This piece hangs a hydrofoil's strut from a three-axis load cell at the bow of a ship model, and everything it weighs uses up part of the cell's 10 N range. Measured down from its top face, which lies against a 3 mm plate under the cell, it grips an 8 mm round core that butts on the same plate and has a flat, 0.8 mm deep, facing forward from 12 to 40 down; the cell has M3 threads, 7 deep, on a 15 mm square about the core. There is room for 55 mm of height and an 18 mm radius. The foil, 267 down, can push with 15 N from any side before stops take over; the place is splashed, and one is needed a year.

Low weight and splashes suggest aluminium, anodised. The clamp is turned from bar, 33 mm across and 45 long, with an 8.05 mm bore for the core, and is then drilled on the mill.

Four 3.4 mm holes match the cell. From below they are opened to 6.5 mm, up to a floor 8 mm thick, so an M3 × 16 screw passes floor and plate and has 5 mm left for the cell. The 33 mm diameter leaves 2.6 mm of wall outside these wells and 3.3 mm toward the bore. At 15 N the moment is 15 × 267 = 4,000 N mm, or about 133 N on each of two screws.

Two M4 set screws, 17 and 35 mm down, bear on the core's flat and fix its heading. They pass between the wells with 2.2 mm of metal either side.

The model, in OpenSCAD:

```openscad
// Strut clamp. Heights run up from its lower end, so the top face lies at z = 45; x points forward.

$fn = 96;

CLAMP_D = 33;
CLAMP_L = 45;
CLAMP_FLOOR = 8;
CLAMP_BOLT = 7.5;
CLAMP_SCREW_Z = [10, 28];
CORE_D = 8;
eps = 0.01;

module pin(d, length, edge = 0.3) {
    r = d / 2;
    rotate_extrude()
        polygon([
            [0, 0], [r - edge, 0], [r, edge],
            [r, length - edge], [r - edge, length], [0, length]
        ]);
}

CLAMP_BOLTS = [for (i = [-1, 1], j = [-1, 1]) [i * CLAMP_BOLT, j * CLAMP_BOLT]];

module clamp() {
    difference() {
        pin(CLAMP_D, CLAMP_L, 1);
        translate([0, 0, -eps])
            cylinder(d = CORE_D + 0.05, h = CLAMP_L + 2 * eps);
        for (p = CLAMP_BOLTS)
            translate([p.x, p.y, -eps]) {
                cylinder(d = 3.4, h = CLAMP_L + 2 * eps);
                cylinder(d = 6.5, h = CLAMP_L - CLAMP_FLOOR + eps);
            }
        for (z = CLAMP_SCREW_Z)
            translate([0, 0, z])
                rotate([0, 90, 0])
                    cylinder(d = 4, h = CLAMP_D);
    }
}

clamp();
```
